We need the flat cover under a small petrol helicopter. Datum: the mast axis, x to port and y aft.

It runs from y = -38 to 297.6, between two other covers, and is 182 mm wide outside. Two 3 mm frame plates stand inside it with outer faces at x = ±89. Their square lower edges lie 2.5 mm above the cover's underside. Side shells overlap it, and their M3 screws pass into the frames at y = 10, 130 and 262, 8 mm up.

Fittings through the floor:
- M6: (-18, 62), (±76, 131), (50, -20), (74, 34)
- M10 fuel filler: (-58, 131)
- M12 socket: (-50, -15)

A laser altimeter looks down at (4, 84) through an opening of about 30 x 18. The rear leg needs 62 mm of width behind y = 282.

Fuel may drip on it. Loads are small. Twenty a year.

A folded sheet tray looks obvious, but the frames' square edges sit only 0.5 mm above a 2 mm floor. The inside radius of a fold would ride up on them. A sintered tray has sharp inside corners, needs no tool at 20 a year, and comes with every opening in place. PA12 also stands petrol.

The wall is 2 mm all round, so the sides fill the space between frame and side shell. They rise 16 mm, enough to surround the screw holes 8 mm up. The six shell screws then hold the belly too, and it needs no fasteners of its own.

Holes for the fittings are 0.4 mm over their threads. The altimeter's window has 4 mm corners. The slot for the rear leg is open at the back edge, so the cover drops off with the leg in place.

CAD program (CadQuery, mm):

```python
"""Belly, drawn at its height in the aircraft: the underside, from which the brief measures up, lies at z = 188."""

import cadquery as cq

CORE_W = 91  # half width over cowls and belly
SKIN = 2
SKIRT = 16
SEAM = 0.4
CHIN_Y = -38
TAIL_Y = 298
KEEL = [(-212, 352), (-156, 272), (-132, 216), (-40, 188), (298, 188), (378, 250), (418, 330), (412, 440)]  # side view of the lower body
SHELL_SCREWS = [(262, 196), (130, 196), (10, 196)]
LASER_ALTIMETER = (4, 84)
MASTER_SWITCH, FILLER, SERVICE_SOCKET, TANK_VENTS, AERIALS = (-18, 62), (-58, 131), (-50, -15), [(-76, 131), (76, 131)], {"Radio modem": (50, -20), "Cut-off receiver": (74, 34)}  # in the belly
REAR_LEG_Y = 296


def block(xs, ys, zs, r=0):
    """A box between the given limits, its upright edges rounded to r."""
    (x0, x1), (y0, y1), (z0, z1) = xs, ys, zs
    box = cq.Workplane("XY", origin=(x0, y0, z0)).box(x1 - x0, y1 - y0, z1 - z0, centered=False)
    return box.edges("|Z").fillet(r) if r else box


def keel_view(inset=0):
    """Side view of the body behind the nose, open to the top."""
    view = cq.Workplane("YZ").polyline([(-440, 352), *KEEL, (412, 560), (-440, 560)]).close()
    return view.offset2D(-inset, "intersection") if inset else view


# A strip of the lower body: floor, and a skirt up each side
belly = (
    keel_view().extrude(CORE_W, both=True)
    .cut(keel_view(SKIN).extrude(CORE_W - SKIN, both=True))
    .cut(keel_view(SKIRT).extrude(CORE_W + 1, both=True))
    .intersect(block((-CORE_W, CORE_W), (CHIN_Y, TAIL_Y - SEAM), (150, 230)))
    .cut(cq.Workplane("YZ").pushPoints(SHELL_SCREWS).circle(3.4 / 2).extrude(CORE_W + 1, both=True))
)

x, y = LASER_ALTIMETER
belly = belly.cut(block((x - 15, x + 15), (y - 9, y + 9), (180, 200), 4))
belly = belly.cut(block((-31, 31), (REAR_LEG_Y - 14, 320), (180, 200), 4))

for centres, d in (
    ([FILLER], 10.4),
    ([SERVICE_SOCKET], 12.4),
    ([MASTER_SWITCH, *TANK_VENTS, *AERIALS.values()], 6.4),
):
    belly = belly.cut(cq.Workplane("XY", origin=(0, 0, 180)).pushPoints(centres).circle(d / 2).extrude(20))

result = belly
```
